Fingers hold a glass syringe by this part, and an autosampler slot locates it, taking a rim 11.7 mm across and 2.7 mm thick. With the barrel's rear face as datum, the glass runs forward at 6.5 mm diameter with a 0.5 mm chamfer at that face, where a 1.4 mm funnel opens on the axis to receive a 0.483 mm plunger wire that users refit by hand. Pushing the needle into a septum presses the part onto the glass with 3 N, and drawing out pulls it off with 2 N. The syringe must not roll on a bench, drying reaches 70 °C, and 50,000 are made a year.

The part is glued over the end of the glass, so the 3 N push bears on a socket floor and the 2 N pull is left to the epoxy. The socket is 6.7 mm across and 1.9 mm deep, with 0.1 mm of glue all round. Forward of the chamfer 1.4 mm of full-diameter glass is bonded, giving 2 / (π × 6.5 × 1.4) = 0.07 MPa.

A 1.4 mm hole continues the glass funnel without a ledge, and a 90° countersink, 2.4 mm wide, catches the wire first. The glue gap alone would let the hole sit 0.1 mm off the funnel, so a cone-tipped pin through the hole centres the two while the epoxy sets.

C360 brass turns and mills quickly and takes nickel plating. Socket and hole are cut in one chucking to stay concentric. Two flats, 9.5 mm apart, are then milled against rolling; they leave 1.4 mm of wall beside the socket. The round edges have 0.2 mm chamfers.

The model, in build123d:

```python
"""Flange, built rearward along z from the socket's mouth at z = 0; the barrel's rear face meets the socket floor at z = 1.9."""

from build123d import *

BARREL_D = 6.5  # autosampler cradle
FUNNEL_D = 1.4  # fire-polished lead-in for the wire
BOND_LINE = 0.1  # of epoxy between brass and glass
FLANGE_D = 11.7
FLANGE_H = 2.7
FLANGE_FLATS = 9.5
FLANGE_CHAMFER = 0.2
SOCKET_D = BARREL_D + 2 * BOND_LINE
SOCKET_DEPTH = 1.9
FLANGE_HOLE_D = FUNNEL_D  # runs on into the glass without a ledge
FLANGE_FUNNEL_D = 2.4
UP = (Align.CENTER, Align.CENTER, Align.MIN)

with BuildPart() as flange:
    Cylinder(FLANGE_D / 2, FLANGE_H, align=UP)
    chamfer(flange.edges().filter_by(GeomType.CIRCLE), FLANGE_CHAMFER)
    Box(FLANGE_FLATS, 2 * FLANGE_D, FLANGE_H, align=UP, mode=Mode.INTERSECT)
    Cylinder(SOCKET_D / 2, SOCKET_DEPTH, align=UP, mode=Mode.SUBTRACT)
    with Locations((0, 0, FLANGE_H)):
        CounterSinkHole(FLANGE_HOLE_D / 2, FLANGE_FUNNEL_D / 2, counter_sink_angle=90)

result = flange.part
```
